- Friction face of a clamp that keeps a mains plug in its outlet.
- Datum: the outlet well's side wall; depth counts from the outlet's face.
- It sits on a nylon arm about 5.2 mm wide. The arm's front lies 1.8 mm behind the well's wall at its middle, and leans 11 degrees across its width. The arm ends 4.7 mm deep.
- It works through a window in the wall, 6.6 mm wide, which begins 4.4 mm deep.
- The plug's plastic shroud slides in past it while the arm is at rest. Then the arm moves up to 1.5 mm into the well and presses with about 75 N.
- Together with the hard face opposite, it should hold as much of a 100 N pull as it can.
- Indoor air up to 45 °C; plugs changed now and then.
- Twelve per unit: 48,000 a year.

Most of the hold must come from friction here, so the pad is chloroprene rubber, glued to the arm. It is 5 mm wide and 6 mm long, which fits the window with 0.8 mm on each side. At 75 N the pressure is 75 / 30 = 2.5 MPa.

At rest the front face already stands a little into the well: 0.15 mm at the outer end and 0.85 mm at the inner end. The slope leads the shroud in instead of catching its edge. The back is cut at the arm's 11 degrees, so it lies flat on the arm while the front stays square to the plug.

Both faces are plain slanted cuts, so I slice the pads from an extruded strip of 5 x 6 mm section and need no mould.

The part in CadQuery (millimetres):

```python
"""Grip pad. Presses on the plug's shroud; its slope leads the shroud in

y = 0 is the well's side wall at its mouth, with y into the well; z = 0 lies 2 mm below the outlet's face, with z outward.
"""

import cadquery as cq

DRAFT = 0.5
BACK = -22.5
LEVER_Y = (-4.7, -2.7)
JAW_T = 1.05
JAW_TIP = -2.7
PAD_W, PAD_Y, PAD_Z = 5, (0.85, 0.15), (-8.7, JAW_TIP)
WEDGE = 11
JAW_AT = cq.Location((0, LEVER_Y[1], BACK), (0, 0, 1), -WEDGE)  # the root of the back of the arm (the jaw), turned by the arm's 11 degrees

jaw_front = cq.Plane(JAW_AT * cq.Location((0, JAW_T, 0), (1, 0, 0), DRAFT - 90))
in_front = cq.Workplane(jaw_front).rect(50, 50).extrude(10)
pad = (
    cq.Workplane("YZ")
    .polyline([(LEVER_Y[1], z) for z in PAD_Z[::-1]] + list(zip(PAD_Y, PAD_Z)))
    .close()
    .extrude(PAD_W / 2, both=True)
    .intersect(in_front)
)

result = pad
```
